Near the floor, a rung ties the front and rear legs of a cabinet frame together so that the side doesn't rack. The legs are 20 mm square steel tubes whose facing sides are 180 mm apart, and the rung's axis is 84 mm above the floor. A hard pull on the cabinet puts about 13 N m of bending into each end of the rung. The floor gets mopped and splashed. Yearly need: 40,000.

I use the legs' own section, 20 x 20 x 1 mm tube in S235, so that the faces line up and one stock size serves both. With a section modulus of about 434 mm³, 13 N m gives 30 MPa, far below yield. The rung is sawn square to 180 mm and MIG welded between the legs, which makes the stiff corners that the racking load needs.

The welds shut both ends against the legs' walls. Air trapped inside would blow through the last of the weld and expand again in the powder oven. A 3 mm vent at mid-length lets it out. It goes through one wall only, on the underside, where it is out of sight and lets water drain.

CAD program (OpenSCAD, mm):

```openscad
// Low rung, lying along z from its front end at z = 0; +y is its underside.

$fn = 96;

TUBE = 20;
WALL = 1;
FRAME_FRONT = 15;  // axes of the legs
FRAME_REAR = 215;
RUNG_L = FRAME_REAR - FRAME_FRONT - TUBE;
VENT = 3;
eps = 0.01;

module rounded_square(size, r) {
    offset(r = r)
        offset(delta = -r)
            square(size, center = true);
}

module bore() {
    translate([0, 0, -eps])
        linear_extrude(RUNG_L + 2 * eps)
            rounded_square(TUBE - 2 * WALL, 1);
}

module vent() {
    translate([0, TUBE / 2 + eps, RUNG_L / 2])
        rotate([90, 0, 0])
            cylinder(d = VENT, h = WALL + 2 * eps);
}

difference() {
    linear_extrude(RUNG_L)
        rounded_square(TUBE, WALL + 1);
    bore();
    vent();
}
```
